- Holds a tray out from a mast, from one end only.
- Datum: z = 0 on the tray's underside; distances run forward from the mast's front face.
- Root: a stainless plate, 90 mm wide and 6 mm thick, with its front face at 6 mm. It reaches from z = 9 down to -90.
- Tray: 1.5 mm stainless sheet, 500 mm wide, from 56 to 401 mm. It can take studs anywhere and should be held up to its front lip.
- Below the upper tray, a tote being lifted out comes up to z = -90.
- Loads: 15 kg in the middle of the tray with a 200 N hand at 391 mm, or the hand on a front corner.
- Totes and hands rub on it daily, and no coating may chip into the goods.
- 100 a year.

Bending is greatest at the root, so the arm is a trough that tapers: 55 mm deep at the plate and 14 mm at the tip. The tip is the least that the press brake can fold, and it ends at the front lip.

I make it from 2 mm 304, laser cut and bent, then welded to the root plate and passivated. There is no coating to chip. The small flanges are bent first, then the walls.

The trough is 84 mm wide. Flanges 20 mm wide start at 60 mm, just under the tray's rear edge, with eight holes for M5 studs, so the tray closes the trough to a box against twist. The weakest section is just behind the flanges: 200 N x 331 mm + 150 N x 168 mm = 91 Nm on about 69,500 mm⁴ gives 43 MPa. A load on a corner adds twist and must be tested.

CAD program (FreeCAD, mm):

```python
"""Tray arm. z = 0 is the tray's underside."""

import math
import FreeCAD as App
import Part
from FreeCAD import Vector

CLEAR = {3: 3.4, 4: 4.5, 5: 5.5, 6: 6.6, 8: 9, 12: 13}  # clearance holes
ARM_T, ARM_W, ARM_DEPTH, ARM_TAPER = 2, 84, 55, 6  # a trough that the tray closes to a box
ARM_L = 400  # it bears up the front lip, under which it runs out to 14 mm, the least that the brake folds
ARM_FLANGE, ARM_ROOT, ARM_STUDS = 20, 60, [(x, y) for x in (53, -53) for y in range(-78, -ARM_L, -104)]
HOOK_T = 6
FACE = App.Rotation(Vector(1, 0, 0), 90)  # a panel's or the mast's outer face: x across, y up, z outward


def outline(points):
    """Face of a polygon in XY. Each point comes with the radius that rounds its corner, or 0."""
    corners = []
    for i, (p, r) in enumerate(points):
        if r == 0:
            corners.append([p])
            continue
        a = (points[i - 1][0] - p).normalize()
        b = (points[(i + 1) % len(points)][0] - p).normalize()
        half = a.getAngle(b) / 2
        start, end = p + a * (r / math.tan(half)), p + b * (r / math.tan(half))
        middle = p + (a + b).normalize() * (r / math.sin(half) - r)
        corners.append([start, middle, end])
    edges = []
    for here, following in zip(corners, corners[1:] + corners[:1]):
        if len(here) == 3:
            edges.append(Part.Arc(*here).toShape())
        edges.append(Part.LineSegment(here[-1], following[0]).toShape())
    return Part.Face(Part.Wire(edges))


def bent(points, t, r):
    """Section of sheet t thick with inside radius r. The points run along one face, and the metal lies to their left."""
    path = [Vector(x, y, 0) for x, y in points]
    ways = [(b - a).normalize() for a, b in zip(path, path[1:])]
    near, far = [], []
    for p, a, b in zip(path, [ways[0], *ways], [*ways, ways[-1]]):
        q = p + Vector(-a.y - b.y, a.x + b.x, 0) * (t / (1 + a.dot(b)))
        turn = a.cross(b).z
        radii = (0, 0) if abs(turn) < 1e-9 else (r + t, r) if turn > 0 else (r, r + t)
        near.append((p, radii[0]))
        far.append((q, radii[1]))
    return outline(near + far[::-1])


KEEL = App.Placement(
    Vector(0, -HOOK_T - 2.5 * ARM_T * math.sin(math.radians(ARM_TAPER)), -ARM_DEPTH),
    App.Rotation(Vector(1, 0, 0), -ARM_TAPER) * FACE,
)  # across the arm's sloping floor, at its root

t, w, leg, length = ARM_T, ARM_W / 2, 2.5 * ARM_T, ARM_L - HOOK_T
root, tip = (KEEL.multVec(Vector(0, leg, along)) for along in (0, length))

floor = bent([(-w, leg), (-w, 0), (w, 0), (w, leg)], t, t).extrude(Vector(0, 0, length))
arm = floor.transformed(KEEL.toMatrix())

sides = []
for s in (1, -1):
    corners = [(root.y, root.z), (tip.y, tip.z), (tip.y, -2 * t), (root.y, -2 * t)]
    wall = Part.makePolygon([Vector(s * w, y, z) for y, z in corners + corners[:1]])
    sides.append(Part.Face(wall).extrude(Vector(-s * t, 0, 0)))
    flange = [(s * (w + ARM_FLANGE), 0), (s * (w - t), 0), (s * (w - t), -leg)][::s]
    strip = bent(flange, t, t).extrude(Vector(0, 0, -tip.y - ARM_ROOT))
    sides.append(strip.transformed(App.Placement(Vector(0, -ARM_ROOT, 0), FACE).toMatrix()))
arm = arm.multiFuse(sides).removeSplitter()

holes = [Part.makeCylinder(CLEAR[5] / 2, t + 2, Vector(x, y, -t - 1)) for x, y in ARM_STUDS]
arm = arm.cut(Part.makeCompound(holes))

result = arm
Part.show(result)
```
